Inside the air-filled skin of a gripper finger, a soft ball catches the load when the skin is pressed flat. The part wanted here holds that ball.
- Datum: the front face of the finger's rigid base. The base has a socket 10.2 mm across and 12 mm deep, with room for a 0.1 mm glue line.
- The ball is 20 mm across and centred 40.3 mm ahead of the face. Its hole is 9.2 mm across, stretches over what it sits on, and ends 43.3 mm ahead of the face.
- Design load: 53 N across the ball in one direction, or 28 N at right angles to it.
- The surroundings are still, dry air.
- Ten a year.

The load case is a cantilever: 53 N at 40.3 mm gives 2.1 N m at the socket's mouth. I print the rod in rigid resin, lying down, so that the layers run along the bending stress and are not pulled apart.

It is 10 mm across with a 4 mm bore. The section modulus is π × (10⁴ − 4⁴) / (32 × 10) = 95.7 mm³, so the stress is 22 MPa, half of the 45 MPa that the resin bears. The full diameter runs to the bottom of the socket, because a step at the mouth would put the weakest section where the moment is greatest.

The length is 12 + 43.3 = 55.3 mm. The 9.2 mm hole of the ball grips it by 0.4 mm a side, and 0.5 mm chamfers lead it into ball and socket. Two flats, 9 mm across, lie between socket and ball, where the moment has already dropped.

CAD program (CadQuery, mm):

```python
"""Finger rod. It lies along x, ball end toward +x; the front face of the finger's base is at x = BOSS_FRONT, not at 0."""

import cadquery as cq

SIDES = (-1, 1)  # the flats face -y and +y
BOSS_FRONT = 48.5
LEAD_IN = 0.5
ROD_D = 10
ROD_BORE = 4
ROD_END = 91.8
SOCKET_DEPTH = 12
ROD_FLATS, ROD_FLATS_X = 9, (53, 65)

foot = BOSS_FRONT - SOCKET_DEPTH
rod = (
    cq.Workplane("YZ", origin=(foot, 0, 0))
    .circle(ROD_D / 2)
    .extrude(ROD_END - foot)
    .edges("%CIRCLE")
    .chamfer(LEAD_IN)
    .faces(">X")
    .workplane(origin=(ROD_END, 0, 0))
    .hole(ROD_BORE)
)
flats = (
    cq.Workplane("XY")
    .pushPoints([(sum(ROD_FLATS_X) / 2, way * (ROD_FLATS + ROD_D) / 2) for way in SIDES])
    .box(ROD_FLATS_X[1] - ROD_FLATS_X[0], ROD_D, ROD_D)
)

result = rod.cut(flats)
```
